Two loose refuse bins, side by side and each 280 wide, ride in a pull-out drawer with 50 kg of grit in all. This part carries them from below and behind, between two side sheets.

Datum: the drawer's front stop face, and the bins' flat underside.
- Bin underside: level from 5 to 328, down to −59 at 378, level to 501, then up to 74 at 626.
- Slides: their faces are 582 apart, outside the side sheets.
- Rubber buffers, 10 across, meet the front at 9 up, 250 each side of centre.
- An outer panel lies against the rear at 663. Handle screws (M8) pass at 171 up, 70 and 190 each side; M5 screws at 115 up, 130 each side; a 16 hole for a sensor's neck at 202 up, in the centre.
- Bin stops are welded inside the rear, up to 235.
- Wet grit; lifted bins get dropped back.
- 200 a year.

One folded sheet can be floor, sump and rear wall together, so I cut and bend 3 mm aluminium 5052-H32. It bends without cracking, welds to the side sheets, and stays uncoated in the wet.

Flat, such a sheet would be too soft: 500 N on a 576 span, 600 long, would make it sag about 13 mm. The folds that follow the bins' sump run right across that span and act as ribs, so the shape that locates the bins also stiffens the floor.

The width is 576, which leaves 3 each side for the side sheets within 582. At the front an 18 high lip turns up and meets the rubber buffers. The rear wall rises to 241, enough to weld on the bin stops, and has the holes for handles, contact edge and sensor. Two openings of 180 × 220 in the level part save weight; the bins bridge them.

Two 12 holes drain the sump. The side sheets close its ends, so without them water off the wet grit would stand up to 59 deep before it ran out through the openings. They are in the sump's level bottom, on the centre line at 410 and 470 from the front, where the 6 gap between the bins keeps them open.

The part in FreeCAD (millimetres):

```python
"""Drawer floor. The front stop face is at y = 727 and the bins' flat underside at z = 189; y runs rearward, z up."""

import math
import FreeCAD as App
import Part
from FreeCAD import Vector

SIDE_POD_Z = 391
POD_HOLE = 16
SHEET = 3
FRAME_X = 312  # from the centre to the inside of the machine's frame, which carries the slides
BIN_X = 143
CLEAR = {3: 3.4, 4: 4.5, 5: 5.5, 6: 6.6, 8: 9, 10: 11}
BIN_Y = 732
BIN_END = 1390
BIN_Z = 189
SUMP_Z = 130
DRAWER = [(BIN_Y - 5, BIN_Z + 15), (BIN_Y - 5, BIN_Z - SHEET), (1045, BIN_Z - SHEET), (1095, SUMP_Z - SHEET), (1242, SUMP_Z - SHEET), (BIN_END, 285), (BIN_END, 430)]
SLIDE = (19, 53, 650)
SLIDE_SHIM = 2  # behind each slide, chosen from 0 to 4 to suit the welded frame
SLIDE_X = FRAME_X - SLIDE_SHIM
DRAWER_X = SLIDE_X - SLIDE[0]
BIN_LATCH, HANDLE_X, HANDLE_SPAN = (342, 360), 130, 120
REAR_PODS = (390, 0, -390)
EDGE_Z = 304
EDGE_SCREWS = [(x, EDGE_Z) for x in (-380, -130, 130, 380)]
DRAIN_D, DRAINS = 12, [(0, y, SUMP_Z) for y in (1137, 1197)]  # in the sump's level bottom, under the gap between the bins
SIDES = (1, -1)  # left, right
REAR = Vector(0, 1, 0)
UP = Vector(0, 0, 1)


def bent(points, radii, shift=0.0):
    """Edges of a path in the YZ plane with rounded corners, shifted to its left."""
    p = [Vector(0, y, z) for y, z in points]
    ways = [(b - a).normalize() for a, b in zip(p, p[1:])]
    lefts = [Vector(0, -w.z, w.y) for w in ways]
    edges, last = [], p[0] + lefts[0] * shift
    for i, r in enumerate(radii):
        turn = math.atan2(ways[i].cross(ways[i + 1]).x, ways[i].dot(ways[i + 1]))
        run, hand = r * math.tan(abs(turn) / 2), math.copysign(1, turn)
        centre = p[i + 1] - ways[i] * run + lefts[i] * (hand * r)
        arc = [centre + n * (shift - hand * r) for n in (lefts[i], (lefts[i] + lefts[i + 1]).normalize(), lefts[i + 1])]
        edges += [Part.LineSegment(last, arc[0]).toShape(), Part.Arc(*arc).toShape()]
        last = arc[2]
    return edges + [Part.LineSegment(last, p[-1] + lefts[-1] * shift).toShape()]


def strip(points, t):
    """The section of a folded sheet: t thick to the left of the path. Every bend has t inside."""
    turns = [(b[0] - a[0]) * (c[1] - b[1]) - (b[1] - a[1]) * (c[0] - b[0]) for a, b, c in zip(points, points[1:], points[2:])]
    radii = [2 * t if turn > 0 else t for turn in turns]
    one, other = bent(points, radii), bent(points, radii, t)
    end = Part.LineSegment(one[-1].Vertexes[-1].Point, other[-1].Vertexes[-1].Point).toShape()
    start = Part.LineSegment(other[0].Vertexes[0].Point, one[0].Vertexes[0].Point).toShape()
    return Part.Face(Part.Wire([*one, end, *other[::-1], start]))


def pair(pitch, at=(0, 0)):
    return [(at[0] + s * pitch / 2, at[1]) for s in SIDES]


def bores(d, depth, places, way=UP):
    """Holes that go down from these places, against the way that their surface faces."""
    return [Part.makeCylinder(d / 2, depth, Vector(*place), way * -1) for place in places]


def rounded_box(length, width, height, radius, corner):
    """A box with its upright edges rounded."""
    box = Part.makeBox(length, width, height, corner)
    upright = [e for e in box.Edges if e.BoundBox.ZLength > height / 2]
    return box.makeFillet(radius, upright)


HANDLE_SCREWS = [point for s in SIDES for point in pair(HANDLE_SPAN, (s * HANDLE_X, BIN_LATCH[1]))]

half = DRAWER_X - SHEET
section = strip(DRAWER, SHEET)
section.translate(Vector(-half, 0, 0))
part = section.extrude(Vector(2 * half, 0, 0))

cuts = [rounded_box(180, 220, SHEET, 20, Vector(x - 90, y - 110, BIN_Z - SHEET)) for x, y in pair(2 * BIN_X, (0, 885))]
for d, points in ((CLEAR[8], HANDLE_SCREWS), (CLEAR[5], EDGE_SCREWS[1:3]), (POD_HOLE, [(REAR_PODS[1], SIDE_POD_Z)])):
    cuts += bores(d, SHEET, [(x, BIN_END, z) for x, z in points], REAR)
cuts += bores(DRAIN_D, SHEET, DRAINS)

result = part.cut(cuts)
Part.show(result)
```
